This axle carries the hand crank of a tabletop automaton. Take the middle of the frame's 7 mm arm as datum, with plus toward the crank.

An acetal bush fills the arm from -3.5 to +5.5 mm. Its bore is reamed to 4.5 mm and loses 0.04 to 0.1 mm on fitting. Outside it come, in order:
- a 0.3 mm washer with a 3.75 mm bore
- an acetal pinion with a 3.5 mm bore, with its toothed part from 5.95 to 10.95 mm
- the crank disc, which drives the pinion directly through a square
- a brass cap with a 3.5 mm H7 bore, whose outer face lies at 16.35 mm

The axle must hold this stack together and stay in its bush with 0.2 to 0.4 mm of end play. It turns at about 60 rpm, dry. A hand may press 20 N across the axis at 22.3 mm. Sixty are needed each year.

Since the disc turns the pinion directly, this axle only locates and holds; it needs no flat or key. That makes it a plain turned part in free-cutting brass, done in one chucking.

A 6 mm head, 1.8 mm thick, stops it on the far side of the arm. The 4.35 mm journal is 9.3 mm long in a 9 mm bush, which gives 0.3 mm of end play. The journal's end is the shoulder for the washer, so pressing on the pinion and cap cannot pinch the bush.

From there a single 3.53 mm spigot runs 10.7 mm to the cap's outer face. It is 0.03 mm tight in pinion and cap, and the fit in the cap keeps the crank on, so the spigot is held to h7.

The 20 N load is worst at the spigot's root: 20 x (22.3 - 5.65) = 333 N mm over 4.3 mm³, or 77 MPa, which half-hard brass carries easily.

CAD program (CadQuery, mm):

```python
"""Crank axle. The origin lies in the middle of the spine; z points away from the head."""

import cadquery as cq

RUN = 0.15  # brass journal in an acetal bush; pressing the bush in takes 0.04 to 0.1 of it
BRASS_PRESS = 0.03  # finish-turned spigot in a reamed bore, H7/s7
FLOAT = 0.15  # end float at each running face
LEAD = 0.3
BORE_D = 4.5
JOURNAL_D = BORE_D - RUN
HEAD_D = 6
PINION_T = 5
SPINE_T = 7
DISC_T = 4
CRANK_HEAD_T = 1.8
CRANK_FLANGE_T = 2
THRUST_T = 0.3
CAP_T = 1.4
SPIGOT_D = 3.5  # carries pinion and cap
SPINE_X = SPINE_T / 2
CRANK_HEAD_X = -SPINE_X - FLOAT
THRUST_X = SPINE_X + CRANK_FLANGE_T + FLOAT
PINION_X = THRUST_X + THRUST_T
DISC_X = PINION_X + PINION_T
CAP_X = DISC_X + DISC_T

head = cq.Workplane("XY", origin=(0, 0, CRANK_HEAD_X)).circle(HEAD_D / 2).extrude(-CRANK_HEAD_T)
journal = cq.Workplane("XY", origin=(0, 0, CRANK_HEAD_X)).circle(JOURNAL_D / 2).extrude(THRUST_X - CRANK_HEAD_X)
spigot = (
    cq.Workplane("XY", origin=(0, 0, THRUST_X))
    .circle((SPIGOT_D + BRASS_PRESS) / 2)
    .extrude(CAP_X + CAP_T - THRUST_X)
)
axle = head.union(journal).union(spigot).faces("<Z or >Z").edges().chamfer(LEAD)

result = axle
```
